Please design the cap that closes the outer end of a gripper's arm. X runs out from the gripper's axis, Z up from the wrist, Y across.

The arm's end face is at X 52.4, from Z 22 to 46.4. It has M3 threads at Y ±13.5, Z 28.5, and Ø2.5 dowels at Y ±14, Z 37 that stand out 3.5. A 1 mm rubber gasket goes between. A cover plate on a thin gasket runs over arm and cap at Z 46.4; it is 35.2 wide, ends at X 62 with R4 corners, and needs M2.5 threads in the cap at X 58.1, Y ±14. Both tops must be flush, or the plate leaks.

A Ø6 screw head on the jaw, at Z 31.3, comes out to X 53.9. The cap is taken off by hand to set that screw. Coolant outside, 0.5 bar inside; 3,600 a year.

Flush tops and easy removal pull against each other. The dowels are tight in the arm, and slip into 2.55 mm reamed holes in the cap, so they locate it and it still comes off by hand.

I mill it from 7075 flat bar and hard anodise it against coolant, with the dowel holes and the M2.5 threads plugged. A 0.05 mm coat grows by half its thickness on each wall; it would close the holes to 2.50 mm, and the dowels, 2.502 to 2.508 mm at m6, would jam. The threads would lose four times that growth, 0.1 mm, in pitch diameter, and the plate's screws would bind. The outline follows the plate: 35.2 mm wide, out to X 62, with R4 corners.

The gasket lies in a recess 0.8 mm deep behind a 0.8 mm rim. The rim seats metal to metal, so screw torque changes neither the squeeze nor the cap's position. A pocket 5 mm deep reaches X 57.4, which leaves 3.5 mm in front of the jaw's screw head.

The M3 heads sit in 6.8 mm counterbores with their seats at X 57, so nothing stands out of the front. The M2.5 threads are 5 mm deep.

The part in build123d (millimetres):

```python
"""End cap."""

from math import cos, radians, sin, tan
from build123d import *

PITCH = {2.5: 0.45, 3: 0.5, 4: 0.7, 5: 0.8, 8: 1.25}
TAP_DRILL = {2.5: 2.1, 3: 2.5, 4: 3.3, 5: 4.2, 8: 6.8}
CLEARANCE = {2.5: 3.4, 3: 3.4, 4: 4.5, 5: 5.5, 8: 8.4}
DRILL_POINT = 140
RUN_OUT = 2  # pitches of drilled hole under a thread
LEAD_IN = 0.3
ARM_BOTTOM = 22
HOUSING_TOP = 46.4
ARM_END = 52.4
CORNER_R = 4
REACH, CAP_W = 62, 35.2
CAP_RECESS = 0.8
CAP_RIM = 0.8
CAP_RECESS_R = 2.6
DOWEL_Y = 14
DOWEL_Z = 37
CAP_DOWEL_SEAT = 4
CAP_DOWEL_HOLE = 2.55  # the dowels are tight in the housing and slip into the cap, which comes off by hand
CAP_POCKET_W, CAP_POCKET_DEPTH, CAP_POCKET_FLOOR, CAP_POCKET_R = 21.6, 5, 27.2, 4.2
CAP_SCREW_Y = 13.5
CAP_SCREW_Z = 28.5
CAP_THREAD = 3
CAP_COUNTERBORE, CAP_SEAT = 6.8, 57
PLATE_THREAD = 2.5
PLATE_TAPPED = 5
TIP_SCREW_X = 58.1
PLATE_SCREW_Y = 14
OUTWARD = (Align.MIN, Align.CENTER)


def polar(angle, out, across=0):
    """The point that lies `out` along the direction `angle` and `across` to its left."""
    c, s = cos(radians(angle)), sin(radians(angle))
    return (out * c - across * s, out * s + across * c)


def facing(angle, out, z, across=0):
    """An upright plane at that point, looking along `angle`."""
    return Plane((*polar(angle, out, across), z), x_dir=(*polar(angle + 90, 1), 0), z_dir=(*polar(angle, 1), 0))


class Drilled(BasePartObject):
    """A blind hole along -Z that ends in the drill's point; with `thread`, tapped `tapped` deep."""

    def __init__(self, d, depth, thread=0, tapped=0):
        tip = depth + d / 2 / tan(radians(DRILL_POINT / 2))
        mouth = [(thread / 2, 0), (thread / 2, -tapped), (d / 2, -tapped)] if thread else [(d / 2, 0)]
        with BuildPart() as hole:
            with BuildSketch(Plane.XZ):
                Polygon((0, 0), *mouth, (d / 2, -depth), (0, -tip), align=None)
            revolve(axis=Axis.Z)
        super().__init__(hole.part, mode=Mode.SUBTRACT)


class Tapped(Drilled):
    """A blind tapped hole along -Z."""

    def __init__(self, thread, depth):
        super().__init__(TAP_DRILL[thread], depth + RUN_OUT * PITCH[thread], thread, depth)


class Seat(BasePartObject):
    """A flat-bottomed bore along -Z, with a lead-in chamfer if one is given."""

    def __init__(self, d, depth, lead=0):
        mouth = [(d / 2 + lead, 0), (d / 2, -lead)] if lead else [(d / 2, 0)]
        with BuildPart() as hole:
            with BuildSketch(Plane.XZ):
                Polygon((0, 0), *mouth, (d / 2, -depth), (0, -depth), align=None)
            revolve(axis=Axis.Z)
        super().__init__(hole.part, mode=Mode.SUBTRACT)


def reamed(d, depth):
    """A blind dowel hole along -Z, with its lead-in and the drill's run-out."""
    Seat(d, depth, LEAD_IN)
    Drilled(d - 0.2, depth + 1)


def cap_outline():
    with BuildSketch() as outline:
        with Locations((ARM_END, 0)):
            Rectangle(REACH - ARM_END, CAP_W, align=OUTWARD)
        fillet(outline.vertices().group_by(Axis.X)[-1], CORNER_R)
    return outline.sketch


def cap_recess(top, inset=0):
    """The gasket's recess in a cap's inner face, up to `top`; Y is the height."""
    rim = CAP_RIM + inset
    with BuildSketch() as outline:
        with Locations((0, top)):
            Rectangle(CAP_W - 2 * rim, top - ARM_BOTTOM - rim, align=(Align.CENTER, Align.MAX))
        fillet(outline.vertices().group_by(Axis.Y)[0], CAP_RECESS_R - inset)
    return outline.sketch


with BuildPart() as cap:
    extrude(Plane.XY.offset(ARM_BOTTOM) * cap_outline(), HOUSING_TOP - ARM_BOTTOM)
    # Pocket that the jaw's screw head runs into, the gasket's recess and the dowel holes
    with BuildSketch(Plane.XY.offset(CAP_POCKET_FLOOR)):
        with Locations((ARM_END, 0)):
            RectangleRounded(2 * CAP_POCKET_DEPTH, CAP_POCKET_W, CAP_POCKET_R)
    extrude(amount=HOUSING_TOP, mode=Mode.SUBTRACT)
    extrude(Plane.YZ.offset(ARM_END) * cap_recess(HOUSING_TOP), CAP_RECESS, mode=Mode.SUBTRACT)
    with Locations(*[facing(180, -ARM_END - CAP_RECESS, DOWEL_Z, side * DOWEL_Y) for side in (-1, 1)]):
        reamed(CAP_DOWEL_HOLE, CAP_DOWEL_SEAT - CAP_RECESS)
    with Locations(*[facing(0, REACH, CAP_SCREW_Z, side * CAP_SCREW_Y) for side in (-1, 1)]):
        CounterBoreHole(CLEARANCE[CAP_THREAD] / 2, CAP_COUNTERBORE / 2, REACH - CAP_SEAT)
    with Locations(*[(TIP_SCREW_X, side * PLATE_SCREW_Y, HOUSING_TOP) for side in (-1, 1)]):
        Tapped(PLATE_THREAD, PLATE_TAPPED)

result = cap.part
```
